- Anchors the lower end of the gas spring that holds up a wheelchair legrest.
- Datum: the axis of the leg tube, 32 mm in diameter with a 3.1 mm wall, to which the part is welded.
- The spring's eye is 10 mm thick and 18 mm in diameter, on an M8 bolt crosswise, 41 mm behind the datum.
- The spring's 22 mm cylinder begins 16 mm above the bolt and leans 1 to 6° away from the tube as the leg moves.
- Thrust: 3.9 kN down along the tube.
- Need: 3,000 a year, for use in all weathers.

The thrust acts 41 mm from the tube's axis, so the ears work as short cantilevers. Two ears, each 4 mm thick and 20 mm long along the tube, start 21.5 mm from the bolt: 3,900 × 21.5/533 = 157 MPa, against 240 for 6061-T6.

An 11 mm gap gives the eye 1 mm of room. The 20 mm length ends 10 mm above the bolt, about 5 mm short of the cylinder when that leans furthest. The 8.2 mm hole has 9 mm of ear beyond its centre.

It is a slice of extruded profile, hollowed on its inner face to sit on the tube. A rounded foot on each side widens the base from 19 to 24 mm, which spreads the push over more of the thin tube wall. After sawing, only the bolt hole and 2 mm corner rounds remain to be cut. The weldment is heat treated to T6 and powder coated.

The model, in CadQuery:

```python
"""Lower clevis."""

import cadquery as cq

leg_d = 32
lower_x = 41
tip = 9
floor = 19.5
gap = 11
ear = 4
length = 20
hole = 8.2
corner = 2
bead = (14, 8, 4)


def cross_hole(d, x=0, z=0):
    """A cylinder along y, to be cut away for a hole right through."""
    return cq.Workplane("XZ").center(x, z).circle(d / 2).extrude(50, both=True)


slot = (
    cq.Workplane("XY")
    .center(floor, 0)
    .rect(lower_x + tip, gap, centered=(False, True))
    .extrude(length / 2, both=True)
    .edges("|Z and <X")
    .fillet(0.5)
)

x, y, r = bead
beads = (
    cq.Workplane("XY")
    .pushPoints([(x, -y), (x, y)])
    .circle(r)
    .extrude(length / 2, both=True)
)

tube = cq.Workplane("XY").circle(leg_d / 2).extrude(length, both=True)

result = (
    cq.Workplane("XY")
    .rect(lower_x + tip, gap + 2 * ear, centered=(False, True))
    .extrude(length / 2, both=True)
    .cut(slot)
    .union(beads)
    .cut(tube)
    .faces(">X")
    .edges("|Y")
    .fillet(corner)
    .cut(cross_hole(hole, x=lower_x))
)
```
